Under each armrest pad, two 20 x 20 mm steel tubes run fore and aft with 88 mm between their inner faces. Midway between them a 22 mm steel post comes up from below and carries the whole armrest. We need the piece that joins post and tubes. When a patient gets up, 600 N presses down 300 mm ahead of the post; someone leaning on the side of the pad can add 150 N sideways at the same place. The pad's board lies on top of the tubes, and the floor of a plastic cover is nearly 32 mm below their tops, so everything has to fit between. The joint never needs to come apart. Two to a chair, 600 a year.

Since the joint is permanent, a flat plate welded to all three is the simplest answer. It is 6 mm S355, 88 mm wide to fit between the tubes, with a 22.2 mm hole that slips over the post.

The push makes 600 N × 0.3 m = 180 N m at the post. Half of it goes to each tube, as a twist in the plate on that side. Over the plate's 90 mm length, 90 N m gives about 85 MPa. The stress is higher close to the post's weld, so a load test must confirm the joint. The 90 mm also gives each tube a long weld.

The plate is laser-cut with 2 mm corners and tumbled to take off the burr. It is powder-coated together with the tubes while the post is masked.

CAD program (CadQuery, mm):

```python
"""Arm plate."""

import cadquery as cq

PLATE = 6
LIGHT = (20, 20, 2, 3)
POST_D = 22
ARM_RAIL_Y = 54
ARM_PLATE_L = 90

result = (
    cq.Workplane("XY")
    .box(ARM_PLATE_L, 2 * ARM_RAIL_Y - LIGHT[0], PLATE)
    .edges("|Z")
    .fillet(2)
    .faces(">Z")
    .workplane(origin=(0, 0, 0))
    .hole(POST_D + 0.2)
)
```
